A gripper hangs on a round aluminium stem of 38 mm. Beside it, 42 mm from axis to axis and parallel, runs an air manifold, 22 mm across and 108 mm long, where the vacuum hose ends. Two clamps hold the manifold to the stem, centred 21 and 75 mm below its upper end, and this part is one half of such a clamp. Air tubes of 8 mm leave the manifold sideways at 48 and 97 mm, so those heights stay free. As the arm moves, the hose may drag on the manifold with 100 N in any direction. The clamps must go on and off with the gripper in place, and must not mark the stem with screws. 1,200 halves are needed a year.

I make both halves of a clamp identical, so one part serves all four places. Each has half a bore for the stem and half for the manifold, and stops 0.5 mm short of the middle. The 1 mm slit ensures that the screws grip the round parts and not each other.

The screws sit in the land between the bores, where one pair loads both. Each half has one sunk M4 hole 6.5 mm above its middle and one M4 thread 6.5 mm below. Turned over, hole meets thread.

The hose loads the clamps hardest when it drags sideways at the manifold's upper end. The upper clamp then takes up to 100 x 75 / 54 = 139 N, which turns it round the stem with 139 N x 42 mm = 5.8 N m. The screws lie 25 mm from the stem's axis and 17 mm from the manifold's, so the stem gets only 17/42 of their force. With 1 kN in each screw that is 0.81 kN, and friction of 0.1 on two faces holds 0.1 x 2 x 810 N x 19 mm = 3.1 N m, which is too little. The screws must therefore be tightened with 2.4 N m, to about 3 kN each, which holds 9.2 N m. Along the stem each clamp then holds 490 N, against 100 N of drag on both.

A height of 26 mm fits between the air tubes. The walls outside both bores are 5 mm at the ends, and the outer corners are rounded by 16 and 12 mm. The part is milled from aluminium block, tumbled and painted.

The part in CadQuery (millimetres):

```python
"""Stem clamp."""

from math import radians, tan
import cadquery as cq

PITCH = {4: 0.7}
CLEARANCE = {4: 4.5}
HEAD = {4: 7}  # ISO 4762
DRILL_POINT = 118
HOSE = 22
STEM = 38
STEM_CLAMP_H = 26
STEM_CLAMP_W = 24
STEM_CLAMP_RIM = 5
STEM_CLAMP_SLIT = 0.5
MANIFOLD_X = -42

# Half a clamp round stem and air manifold, as it lies on the slit.
x0, x1, y0 = MANIFOLD_X - HOSE / 2 - STEM_CLAMP_RIM, STEM / 2 + STEM_CLAMP_RIM, STEM_CLAMP_SLIT
piece = (
    cq.Workplane("XY")
    .moveTo((x0 + x1) / 2, (y0 + STEM_CLAMP_W) / 2)
    .rect(x1 - x0, STEM_CLAMP_W - y0)
    .extrude(STEM_CLAMP_H / 2, both=True)
    .edges("|Z and >X and >Y").fillet(16)
    .edges("|Z and <X and >Y").fillet(12)
    .pushPoints([(0, 0)]).circle(STEM / 2).cutThruAll()
    .pushPoints([(MANIFOLD_X, 0)]).circle(HOSE / 2).cutThruAll()
)

# Screw hole with its counterbore
m = 4
x = (MANIFOLD_X + HOSE / 2 - STEM / 2) / 2
piece = (
    piece.copyWorkplane(cq.Workplane("ZX", origin=(0, STEM_CLAMP_W, 0)))
    .pushPoints([(STEM_CLAMP_H / 4, x)])
    .cboreHole(CLEARANCE[m], HEAD[m] + 1, 12)
)

# Tapped hole, from the slit
thread = 11
r = round(20 * (m - PITCH[m])) / 20 / 2
depth = thread + 2.5 * PITCH[m]
point = r / tan(radians(DRILL_POINT / 2))
tapped = (
    cq.Workplane("XY", origin=(x, STEM_CLAMP_SLIT, -STEM_CLAMP_H / 4))
    .polyline([(0, 0), (m / 2, 0), (m / 2, thread), (r, thread), (r, depth), (0, depth + point)])
    .close()
    .revolve(360, (0, 0, 0), (0, 1, 0))
)

result = piece.cut(tapped)
```
